A swinging track arm on a robot has rollers that back its belt. Each roller turns on a stub fixed at one end only, to the arm's plate.

Datum: the plate's inner face, z along the axle, mm.
- Plate: 8 thick, with a 9 hole for an M8 screw from the far side.
- Roller: acetal, 40 diameter, 76 long, bore 12.2. It must run from z 22.15 to 98.15 and be kept there.
- Another track's flange begins at z 117.
- Load: half of a 100 kg robot on one roller, 490 N at mid-length.
- The roller is turned by the passing belt, among grit and water, without grease.
- 16 a year.

Bending at the shoulder decides this axle. 490 N acts 38 mm from it, which gives 18.7 N m and, on a solid 12 mm journal, 110 MPa. 6061-T6 yields at about 275 MPa, so it will do. Hard anodising gives the acetal roller a hard surface to run dry on.

It is turned from bar in two diameters. A 20 mm foot, 22 mm long, stands on the plate and stops the roller. The 12 mm journal carries it with 0.2 mm of play in the bore.

An M8 thread, 14 mm deep, enters from the foot. Its drilled hole ends about 3 mm short of the shoulder, so the most loaded section stays solid.

A circlip groove from z 98.3 to 99.4 takes a 1 mm clip. The roller pushes the clip against the outer wall, which leaves the roller 0.2 mm of play at each end. The axle ends at 102 mm, 15 mm short of the next track.

The model, in CadQuery:

```python
"""Roller axle."""

import math
import cadquery as cq

PITCH = 1.25  # ISO metric coarse, M8
CIRCLIP_ROOT, CIRCLIP_WIDTH = 11.5, 1  # DIN 471, 12 mm shaft
LEAD_IN = 0.5  # chamfer on shaft ends, spigots and bores
ROLLER_L = 76
ROLLER_STAND = 22

ROLLER_CLIP_Z = ROLLER_STAND + ROLLER_L + 0.3
d = 12

# Collar and roller spigot
axle = (
    cq.Workplane("XY")
    .circle((d + 8) / 2)
    .extrude(ROLLER_STAND)
    .faces("<Z or >Z")
    .edges()
    .chamfer(LEAD_IN)
    .faces(">Z")
    .workplane()
    .circle(d / 2)
    .extrude(ROLLER_L + 4)
    .faces(">Z")
    .edges()
    .chamfer(LEAD_IN)
)

# DIN 471 groove whose wall next to the held piece lies at ROLLER_CLIP_Z
groove = (
    cq.Workplane("XY", origin=(0, 0, ROLLER_CLIP_Z))
    .circle((d + 1) / 2)
    .circle(CIRCLIP_ROOT / 2)
    .extrude(CIRCLIP_WIDTH + 0.1)
)

# Blind M8 hole in the collar's end, with the core drilled deeper than the thread
m, depth = 8, 14
core = m - PITCH
drilled = depth + 3 * PITCH
tapped = (
    cq.Workplane("XZ")
    .polyline([
        (0, 0),
        (m / 2, 0),
        (m / 2, depth),
        (core / 2, depth),
        (core / 2, drilled),
        (0, drilled + core / 2 * math.tan(math.radians(20))),
    ])
    .close()
    .revolve(360, (0, 0, 0), (0, 1, 0))
)

result = axle.cut(groove).cut(tapped)
```
